When strip is misfed in a stamping die, a sensing pin is pushed upwards. This part carries that movement sideways to a switch on the die's flank, which stops the press.

Distances are measured inwards from the flank:
- Switch plunger: its free end is at 3 mm. It needs 1 mm of push, and its own spring returns it.
- Sensing pin: axis at 78.5 mm, at right angles to the rod. Its neck is 4 mm in diameter, and below that a cone at 30 degrees to the axis widens to 6 mm. The pin can rise 8.5 mm.
- Between them runs a straight, closed groove, 4.2 x 4.2 mm.

The switch must be fully pressed after less than 2 mm of pin movement. The groove is greased only at assembly and at each sharpening. 20 a year.

At rest the rod should touch both neighbours, so that no pin movement is lost. From the plunger at 3 mm to the neck's surface at 78.5 - 2 = 76.5 mm is 73.5 mm, and that is its length. It is ground to size, because any error comes straight off the 1 mm switch stroke.

The cone gives 1 mm sideways for 1 / tan 30° = 1.73 mm of rise, inside the 2 mm allowed. I taper the rod's end to match: from 4 mm down to 0.54 mm over the last millimetre. A square end would foul the cone. After that millimetre the small flat simply rides on the pin's 6 mm land while the pin rises on.

A round 4 mm rod has 0.1 mm a side in the groove and works in any rotation. It is O1, turned, hardened to 56 HRC for the sliding tip, and ground straight.

The part in build123d (millimetres):

```python
"""Transfer rod. z = 0 is its plunger end, 3 mm in from the flank; z runs inwards to the sensing pin."""

from math import radians, tan
from build123d import *

PLATE_W = 140
CARRIER_X = 8.5
SENSE_D = 6
ROD_D = 4
ROD_STROKE = 1
PLUNGER_OUT = 3
CONE_ANGLE, SENSE_NECK = 30, SENSE_D - 2 * ROD_STROKE  # the switch is fully pressed within 2 mm of pin movement
CONE_L = ROD_STROKE / tan(radians(CONE_ANGLE))
ROD_TIP = ROD_D - 2 * CONE_L
ROD_L = PLATE_W / 2 - PLUNGER_OUT + CARRIER_X - SENSE_NECK / 2
profile = [(0, 0), (ROD_D, 0), (ROD_D, ROD_L - ROD_STROKE), (ROD_TIP, ROD_L), (0, ROD_L)]

with BuildPart() as piece:
    with BuildSketch(Plane.XZ):
        Polygon(*[(d / 2, z) for d, z in profile], align=None)
    revolve(axis=Axis.Z)

result = piece.part
```
